This plate is the moving floor of a robot track: it joins the guide blocks to the robot's column and carries the drive.

From the column's axis (x across, y along); heights from the blocks' tops.
- Eight blocks, 120 wide, at x ±410, y ±100 and ±300; each has four M12 threads on 100 x 80.
- Column foot 695 x 740: fourteen M16, at x ±324, y ±110 and ±320, and at y ±335, x 0 and ±220. Two 16 mm pins at x ±324.
- Drive axis at x -100.4, y 550. Its flange must stand within 35.5. Below that come a 250 x 220 x 20 slide plate and a 130 pilot; both draw back 10.
- Fixed covers hang down to 47; their brackets leave 980 between them.
- Emergency stop: 154 kN on a corner block, 31 kN sideways.
- Room behind the column for a pump and cable boxes, to y 800.
- 40 a year.

The corner block's load bends the plate between the column's edge and the rail, a lever of 62 mm. Over 200 of length and 35 of thickness that gives 154,000 × 62 / (200 × 35² / 6) = 234 MPa, so I take S355.

The plate is 960 x 1,160 and 40 thick, plasma-cut from 50 and milled on both faces. Two grooves, 5 deep and 120.1 wide, fit over the blocks, so their walls take the side load instead of the screws. The top then lies at 35, under the covers and level with the drive's flange.

The slide plate therefore goes into a pocket 20 deep. A 156 hole below it leaves 13 round the pilot, enough to draw it back by 10.

The 32 block screws are counterbored 13 deep, so their heads stay below the top. The M16 holes are tapped through, and the pin holes are reamed 0.03 under size to grip. Smaller threads and eight 6 mm holes serve the fittings and grease lines.

CAD program (FreeCAD, mm):

```python
"""Carriage plate. z = 0 is its underside, 5 below the blocks' tops."""

import math
import FreeCAD as App
import Part
from FreeCAD import Vector

SIDES = (1, -1)
PRESS = 0.03  # holes that grip a dowel are reamed so much under size
CLEAR = {5: 5.5, 6: 6.6, 8: 9, 10: 11, 12: 13.5, 16: 17.5, 20: 22}  # ISO 273 clearance holes
PITCH = {5: 0.8, 6: 1, 8: 1.25, 10: 1.5, 12: 1.75, 16: 2, 20: 2.5, 24: 3}
TAP_DRILL = {5: 4.2, 6: 5, 8: 6.8, 10: 8.5, 12: 10.2, 16: 14, 20: 17.5, 24: 21}
COUNTERBORE = {6: (11, 7), 8: (15, 9), 10: (18, 11), 12: (20, 13)}  # for ISO 4762 heads
RAIL_X = 410
GROOVE_PLAY = 0.1
BLOCK_W = 120
BLOCK_HOLES = (100, 80)
BLOCK_PITCH = 200
BLOCK_SUNK = 5
BLOCKS = [(s * RAIL_X, (k - 1.5) * BLOCK_PITCH) for s in SIDES for k in range(4)]  # beside the column's foot (the riser's, in the names below); a corner block takes 154 kN
RACK_L = 1000
RACK_TEETH = 75
TOOTH_PITCH = RACK_L / RACK_TEETH
PITCH_LINE_X = -58
PINION_TEETH = 20
FELT_TEETH = 17
PINION_R, FELT_R = (teeth * TOOTH_PITCH / (2 * math.pi) for teeth in (PINION_TEETH, FELT_TEETH))
CARRIAGE_W = 960
CARRIAGE_FRONT = -400
CARRIAGE_REAR = 760
CARRIAGE_T = 40
BLOCK_SCREWS = [(x + i * BLOCK_HOLES[0] / 2, y + j * BLOCK_HOLES[1] / 2) for x, y in BLOCKS for i in SIDES for j in SIDES]
RISER_BOLT_X = 324
RISER_BOLTS = [(s * RISER_BOLT_X, y) for s in SIDES for y in (-320, -110, 110, 320)] + [(x, s * 335) for s in SIDES for x in (-220, 0, 220)]
RISER_DOWEL_D = 16
DOWEL_DEPTH = 17
RISER_DOWELS = [(s * RISER_BOLT_X, 0) for s in SIDES]
DRIVE_X, DRIVE_Y, FELT_X, FELT_Y = PITCH_LINE_X - PINION_R, 550, PITCH_LINE_X - FELT_R, 690
DRIVE_HOLE_D = 156
MESH_TRAVEL = 10
MOUNT_L = 250
MOUNT_W = 220
MOUNT_T = 20
MOUNT_BOLTS = [(i * 103, j * 90) for i in SIDES for j in SIDES]
POCKET_XS, POCKET_W, POCKET_R = (-292, 30), MOUNT_W + 2, 8
ADJUSTER_W = 20
ADJUSTER_SCREW_YS = (-26, 26)
ADJUSTER_X = DRIVE_X - MOUNT_L / 2 - MESH_TRAVEL - ADJUSTER_W / 2
ANGLE_HOLES = [(18, s * 55) for s in SIDES]
GUARD_X = -185
GUARD_Y = 615
HOOD_W = 600
HOOD_FOOT_Y = 620
WINDOW_R = 12
EARTH_AT = (50, 575)
JUNCTION_AT = (180, 490)
JUNCTION_FEET = [(s * 97, 0) for s in SIDES]
PUMP_AT = (200, 625)
PUMP_FEET = [(s * 68, 0) for s in SIDES]
DISTRIBUTOR_AT = (40, 724)
DISTRIBUTOR_FEET = [(s * 20, 0) for s in SIDES]
LINE_PITCH = 10
LINE_YS = [(k - 1.5) * LINE_PITCH for k in range(4)]
LINE_X = 344
LINE_HOLE_D = 6
LINE_HOLES = [(s * LINE_X, DISTRIBUTOR_AT[1] + y) for s in SIDES for y in LINE_YS]
CAM_X = 315
CAM_L = 600
CAM_OVERHANG = 60
CAM_HOLES = [(-12, s * 200) for s in SIDES]  # for the cams under the plate, beside the path of the limit switches' rollers
CAM_YS = (CARRIAGE_FRONT - CAM_OVERHANG + CAM_L / 2, CARRIAGE_REAR + CAM_OVERHANG - CAM_L / 2)
TOW_X = 335
TOW_Y = 460
TOW_BOLT_YS = (-56, 56)


def rounded_block(length, width, height, radius, centre):
    """Upright block with rounded corners; centre is the middle of its underside."""
    block = Part.makeBox(length, width, height, centre - Vector(length / 2, width / 2, 0))
    return block.makeFillet(radius, [e for e in block.Edges if e.BoundBox.ZLength > height / 2])


def discs(places, d):
    return [Part.makeCylinder(d / 2, CARRIAGE_T, Vector(x, y, 0)) for x, y in places]


def turned(points):
    """A solid of revolution about z from its (radius, z) corners."""
    corners = [Vector(r, 0, z) for r, z in points]
    profile = Part.Face(Part.makePolygon(corners + corners[:1]))
    return profile.revolve(Vector(0, 0, 0), Vector(0, 0, 1), 360)


def dowel_hole(d):
    """Reamed blind, from z = 0 down, with the point of the drill before it."""
    r, drill_r, floor = d / 2, (RISER_DOWEL_D - 0.5) / 2, -DOWEL_DEPTH - 1
    return turned([(0, 0), (r, 0), (r, floor), (drill_r, floor), (0, floor - 0.6 * drill_r)])


def blind_tap_depths(size):
    """The thread's depth and the drill's."""
    return 2 * size + 2, 2 * size + 2 + 3 * PITCH[size]


def tapped_hole(size):
    """Blind, from z = 0 down."""
    (tapped, drilled), core = blind_tap_depths(size), TAP_DRILL[size] / 2
    return turned([(0, 0), (size / 2, 0), (size / 2, -tapped), (core, -tapped), (core, -drilled), (0, -drilled - 0.6 * core)])


def counterbored_hole(size):
    """Through the plate, from z = 0 down."""
    r, head_r, depth = CLEAR[size] / 2, COUNTERBORE[size][0] / 2, COUNTERBORE[size][1]
    return turned([(0, 0), (head_r, 0), (head_r, -depth), (r, -depth), (r, -CARRIAGE_T), (0, -CARRIAGE_T)])


def placed(shape, places, z):
    return [shape.translated(Vector(x, y, z)) for x, y in places]


def shifted(points, by):
    return [(by[0] + x, by[1] + y) for x, y in points]


HOOD_SCREWS = [(s * (HOOD_W / 2 + x), HOOD_FOOT_Y + y) for s in SIDES for x, y in ANGLE_HOLES]
GUARD_SCREWS = [(GUARD_X - x, GUARD_Y + y) for x, y in ANGLE_HOLES]
CAM_SCREWS = [place for y in CAM_YS for place in shifted(CAM_HOLES, (CAM_X, y))]
UNIT_SCREWS = shifted(JUNCTION_FEET, JUNCTION_AT) + shifted(PUMP_FEET, PUMP_AT)
TOP_TAPS = HOOD_SCREWS + UNIT_SCREWS + shifted(DISTRIBUTOR_FEET, DISTRIBUTOR_AT) + [EARTH_AT]
UNDER_TAPS = GUARD_SCREWS + CAM_SCREWS
THROUGH_TAPS = {10: [(FELT_X, FELT_Y)], 12: [(TOW_X, TOW_Y + y) for y in TOW_BOLT_YS], 16: RISER_BOLTS}
POCKET_TAPS = {8: [(ADJUSTER_X, DRIVE_Y + y) for y in ADJUSTER_SCREW_YS], 12: shifted(MOUNT_BOLTS, (DRIVE_X, DRIVE_Y))}


def carriage_blank():
    middle = Vector(0, (CARRIAGE_FRONT + CARRIAGE_REAR) / 2, 0)
    blank = rounded_block(CARRIAGE_W, CARRIAGE_REAR - CARRIAGE_FRONT, CARRIAGE_T, WINDOW_R, middle)
    return blank.cut(discs([(DRIVE_X, DRIVE_Y)], DRIVE_HOLE_D)[0])


plate = carriage_blank()
groove_w = BLOCK_W + GROOVE_PLAY
groove_y = (CARRIAGE_FRONT + CARRIAGE_REAR) / 2 - CARRIAGE_REAR
for s in SIDES:
    plate = plate.cut(Part.makeBox(groove_w, 2 * CARRIAGE_REAR, BLOCK_SUNK, Vector(s * RAIL_X - groove_w / 2, groove_y, 0)))
pocket_at = Vector(sum(POCKET_XS) / 2, DRIVE_Y, CARRIAGE_T - MOUNT_T)
plate = plate.cut(rounded_block(POCKET_XS[1] - POCKET_XS[0], POCKET_W, MOUNT_T, POCKET_R, pocket_at))

holes = discs(LINE_HOLES, LINE_HOLE_D)
for size, places in [*THROUGH_TAPS.items(), *POCKET_TAPS.items()]:
    holes += discs(places, size)
holes += placed(tapped_hole(6), TOP_TAPS, CARRIAGE_T)
holes += placed(tapped_hole(6).rotated(Vector(0, 0, 0), Vector(1, 0, 0), 180), UNDER_TAPS, 0)
holes += placed(dowel_hole(RISER_DOWEL_D - PRESS), RISER_DOWELS, CARRIAGE_T)
holes += placed(counterbored_hole(12), BLOCK_SCREWS, CARRIAGE_T)
plate = plate.cut(holes)

result = plate.removeSplitter()
Part.show(result)
```
